Design the window of a light bar in a toy robot's chest; it should look dark until the lamps behind it come on. The chest face is tilted 19 degrees from square to the direction in which everything is assembled. It has a round-ended pocket of 30.5 × 7.3 mm, 1 mm deep, over a light shaft of 27.8 × 4.6 mm. Two white lamps sit 7.5 mm each side of the middle, about 4 mm behind the pocket's floor. A cover 1.1 mm thick goes over the face afterwards, with a round-ended opening of 28.2 × 5.0 mm on the pocket's centre. These outlines are as seen along the assembly direction, and their sides run along it; depths and thicknesses are square to the face. Children will press and scratch the window, indoors only. 200,000 are needed a year.

The window has to pass light, hide the shaft when dark and take a child's fingers. Smoked polycarbonate does the first two by its tint, and it is tough enough to be pressed. It scratches more easily than acrylic, so the face will lose gloss in play; the bar still lights, and acrylic would crack sooner. Injection moulding gives the clear faces directly.

The bar is 28 × 4.8 mm, which leaves 0.1 mm a side in the cover's opening. It stands 1.4 mm above the chest face, so it is 0.3 mm proud of the cover, and its top edge is rounded by 0.8 mm.

A flange 1 mm thick and 1.1 mm wider all round fills the pocket. The cover traps it, so the lens needs neither glue nor screws near its clear face. The hidden flange can also take the gate mark. All sides run along the assembly direction, not square to the slope, so that the lens drops straight in and the mould needs no slide.

CAD program (build123d, mm):

```python
"""Chest lens. X runs across the chest, Y up and Z out along the assembly direction; the pocket's centre, on the chest face, is at (0, -4.3, 34.1)."""

import math
from build123d import *

def sin(angle):
    return math.sin(math.radians(angle))


def cos(angle):
    return math.cos(math.radians(angle))


def tan(angle):
    return math.tan(math.radians(angle))


def polar(radius, angle, about=(0, 0)):
    return about[0] + radius * cos(angle), about[1] + radius * sin(angle)


def bearing(start, end):
    return math.degrees(math.atan2(end[1] - start[1], end[0] - start[0]))


CORE_DRAFT = 0.6  # degrees, on the lens's sides
TORSO_W = 24.5
TORSO_H = 30
TORSO_TOP = 22.2
TORSO_WAIST = (37.1, -12.8)
CHEST_SLOPE = math.degrees(math.atan2(TORSO_WAIST[0] - TORSO_TOP, TORSO_H - TORSO_WAIST[1]))
CHEST_Z = TORSO_TOP + TORSO_H * tan(CHEST_SLOPE)
BIB_PROUD = 1.1
BAR, BAR_Y, BAR_FLANGE, BAR_FLANGE_T = (28, 4.8), -4.3, 1.1, 1
CHEST = Plane(origin=(0, 0, CHEST_Z), x_dir=(1, 0, 0), z_dir=(0, sin(CHEST_SLOPE), cos(CHEST_SLOPE)))  # the sloping face of a torso half
KEEP = Mode.INTERSECT


def belt(circles):
    """The outline drawn tight round circles (x, y, r), listed anticlockwise."""
    pairs = list(zip(circles, circles[1:] + circles[:1]))
    normals = [bearing(a, b) - math.degrees(math.acos((a[2] - b[2]) / math.dist(a[:2], b[:2]))) for a, b in pairs]

    def outline(grow=0):
        with BuildSketch() as sketch:
            with BuildLine():
                for (a, b), before, after in zip(pairs, normals[-1:] + normals, normals):
                    CenterArc(a[:2], a[2] + grow, before, (after - before) % 360)
                    Line(polar(a[2] + grow, after, a), polar(b[2] + grow, after, b))
            make_face()
        return sketch.sketch

    return outline


def rounded(corners, least=0.4):
    """The polygon through corners (x, y, radius), listed anticlockwise; no radius shrinks below least."""

    def outline(grow=0):
        turns = []
        for before, corner, after in zip(corners[-1:] + corners, corners, corners[1:] + corners[:1]):
            start, turn = bearing(before, corner) - 90, (bearing(corner, after) - bearing(before, corner) + 180) % 360 - 180
            radius = math.copysign(max(corner[2] + math.copysign(1, turn) * grow, least), turn) if corner[2] else 0
            centre = polar((grow - radius) / cos(turn / 2), start + turn / 2, corner)
            turns.append([polar(radius, start + part * turn, centre) for part in (0, 0.5, 1)])
        with BuildSketch() as sketch:
            with BuildLine():
                for corner, arc, following in zip(corners, turns, turns[1:] + turns[:1]):
                    if corner[2]:
                        ThreePointArc(*arc)
                    Line(arc[2], following[0])
            make_face()
        return sketch.sketch

    return outline


def oblong(width, height, radius=0, at=(0, 0)):
    return rounded([(at[0] + x * width / 2, at[1] + y * height / 2, radius) for x, y in ((1, -1), (1, 1), (-1, 1), (-1, -1))])


def stadium(length, width, at=(0, 0)):
    return belt([(at[0] + way * (length - width) / 2, at[1], width / 2) for way in (-1, 1)])


def stack(outline, levels, plane=Plane.XY):
    """A solid through the outline at levels (height, grow)."""
    with BuildPart() as solid:
        for height, grow in levels:
            with BuildSketch(plane.offset(height)):
                add(outline(grow))
        loft(ruled=True)
    return solid.part


def prism(outline, start, end, grow=0, plane=Plane.XY):
    with BuildPart() as solid:
        with BuildSketch(plane.offset(start)):
            add(outline(grow))
        extrude(amount=end - start)
    return solid.part


def drafted(outline, tip, root, grow=0, plane=Plane.XY, draft=CORE_DRAFT):
    """A rib, pad or pocket that has its size at the tip and widens toward the root."""
    return stack(outline, [(tip, grow), (root, grow + abs(root - tip) * tan(draft))], plane)


def chest_layer(start, end):
    """All between two heights over the sloping face."""
    return prism(oblong(4 * TORSO_W, 4 * TORSO_H), start, end, plane=CHEST)


def on_chest(outline, start, end, grow=0):
    """The outline, drawn along the pull, between two heights over the sloping face."""
    with BuildPart() as solid:
        add(drafted(outline, 2 * TORSO_TOP, TORSO_TOP / 2, grow - 0.1))
        add(chest_layer(start, end), mode=KEEP)
    return solid.part


bar = stadium(*BAR, (0, BAR_Y))
with BuildPart() as lens:
    add(on_chest(bar, -0.5, BIB_PROUD + 0.3))
    fillet(lens.faces().filter_by(GeomType.PLANE).sort_by(Axis(CHEST.origin, CHEST.z_dir))[-1].edges(), 0.8)
    add(on_chest(bar, -BAR_FLANGE_T, 0, BAR_FLANGE))

result = lens.part
```
